This is the removable front of an electronics box on a sorting robot. The fixed half is a tray 217.4 mm long, 105 mm high and 56 mm deep, open to the front. Its low end tabs hold M3 nuts at 12 mm from the back and 30 mm above and below mid-height. Foam 3 mm thick, stuck inside the cover, should be squeezed to 2 mm by the tray's front edges. The cover carries a 38 mm square LED display, centred 82 mm right of the middle and 12 mm above it, which hangs on two M3 posts 50 mm apart, one above and one below. On the right end it has a 5 mm lamp, 26 mm above the middle and 40 mm from the back, and a 4 mm lead leaves as far below. Dust is heavy. We need 20 a year, and fitters open it at arm's length over the belt.

The tray already has its top, bottom and back, so the cover only needs a front and two ends. That makes a U with two bends, cut by laser from 2 mm DC01.

Outside it is 222 mm long, which leaves 0.3 mm of play at each end of the tray. The depth is 60 mm: 56 for the tray, 2 for the squeezed foam and 2 for the sheet. Four slots in the ends, 3.4 mm wide and open to the back edge, meet the tray's nuts. The screws go in from the sides, so they don't depend on the foam's thickness, and the fitter pulls the cover straight forward. The display's lead, the lamp's and the 4 mm lead still tie it to the board in the tray, so they need the slack to let it come about 100 mm out, where he unplugs them. The 4 mm lead runs on out through the cover's end, so he also snaps out its strain relief and draws the lead through the hole, which its plug must be small enough to pass. With round holes all four screws would have to come right out over the belt, and then nothing would carry the cover's half kilogram. With the slots he only loosens the screws, and they carry it until he pulls it off. To close the box he presses the cover home, until the slots' ends meet the screws and the foam is squeezed to about 2 mm, and tightens them.

The display's window is 38.6 mm square, 0.3 mm larger all round, and the posts clinch into 4.2 mm holes beside it. The right end has a 5.3 mm hole for the lamp and a 10 mm hole with flats at 9 mm for the lead's strain relief. Powder coat goes on everywhere but the clinch holes. It takes about 0.15 mm off the lamp's hole, so the 5 mm lamp wouldn't go into a hole cut at 5 mm; cut at 5.3 mm, it keeps about 5.15.

The part in build123d (millimetres):

```python
"""Box cover."""

from build123d import *

X, Y, Z = Vector(1, 0, 0), Vector(0, 1, 0), Vector(0, 0, 1)
CLEAR = {3: 3.4, 4: 4.5, 5: 5.5, 8: 9, 12: 13}
BOX_L = 222
BOX_H = 105
BOX_D = 60
BOX_T = 2
BOX_SCREWS = 60
BOX_SCREW_Z = 12
CLINCH_HOLE = 4.2
BUSHING_HOLE = 10
BUSHING_FLATS = 9
END_BUSHING = (-26, 40)
MATRIX_AT = (82, 12)
MATRIX_SCREWS = 50
WINDOW_W = 38.6
LAMP_HOLE, LAMP_AT = 5.3, (26, 40)  # powder coat takes about 0.15 off it, and the lamp is 5


def seat(origin, normal, along=None):
    """A place on a face: z points out of it."""
    return Plane(origin=origin, z_dir=normal, x_dir=along).location


def bore(diameter, depth):
    """A round cutter that goes down from its place."""
    return Solid.make_cylinder(diameter / 2, depth, Plane((0, 0, -depth)))


MATRIX_POSTS = [(MATRIX_AT[0], MATRIX_AT[1] + side * MATRIX_SCREWS / 2) for side in (-1, 1)]
COVER_SLOTS = [(side * BOX_SCREWS / 2, 0) for side in (-1, 1)]  # centred on the back edge, so that they are open there


def channel(width, height, plane):
    """A U of the box's sheet, open toward +y, bent at a radius of one thickness."""
    with BuildSketch(plane) as section:
        with Locations((0, height)):
            RectangleRounded(width, 2 * height, 2 * BOX_T)
            RectangleRounded(width - 2 * BOX_T, 2 * (height - BOX_T), BOX_T, mode=Mode.SUBTRACT)
            Rectangle(2 * width, 2 * height, align=(Align.CENTER, Align.MIN), mode=Mode.SUBTRACT)
    return section.sketch


def bushing_outline(grow=0):
    with BuildSketch() as sketch:
        Circle(BUSHING_HOLE / 2 + grow)
        Rectangle(2 * BUSHING_HOLE, BUSHING_FLATS + 2 * grow, mode=Mode.INTERSECT)
    return sketch.sketch


def bushing_cutter():
    with BuildPart() as cutter:
        extrude(bushing_outline(), -BOX_T)
    return cutter.part


COVER_BUSHING = seat((BOX_L / 2, *END_BUSHING), X, Z)

with BuildPart() as cover:
    extrude(channel(BOX_L, BOX_D, Plane((0, 0, BOX_D), x_dir=X, z_dir=Y)), BOX_H / 2, both=True)
    with Locations(MATRIX_AT):
        Box(WINDOW_W, WINDOW_W, 3 * BOX_D, mode=Mode.SUBTRACT)
    with Locations(*MATRIX_POSTS):
        Hole(CLINCH_HOLE / 2)
    with BuildSketch(Plane.YZ), Locations(*COVER_SLOTS):  # the cover slides off its loosened screws
        SlotCenterToCenter(2 * BOX_SCREW_Z, CLEAR[3], rotation=90)
    extrude(amount=BOX_L, both=True, mode=Mode.SUBTRACT)
    with Locations(COVER_BUSHING):
        add(bushing_cutter(), mode=Mode.SUBTRACT)
    with Locations(seat((BOX_L / 2, *LAMP_AT), X)):
        add(bore(LAMP_HOLE, BOX_T), mode=Mode.SUBTRACT)

result = cover.part
```
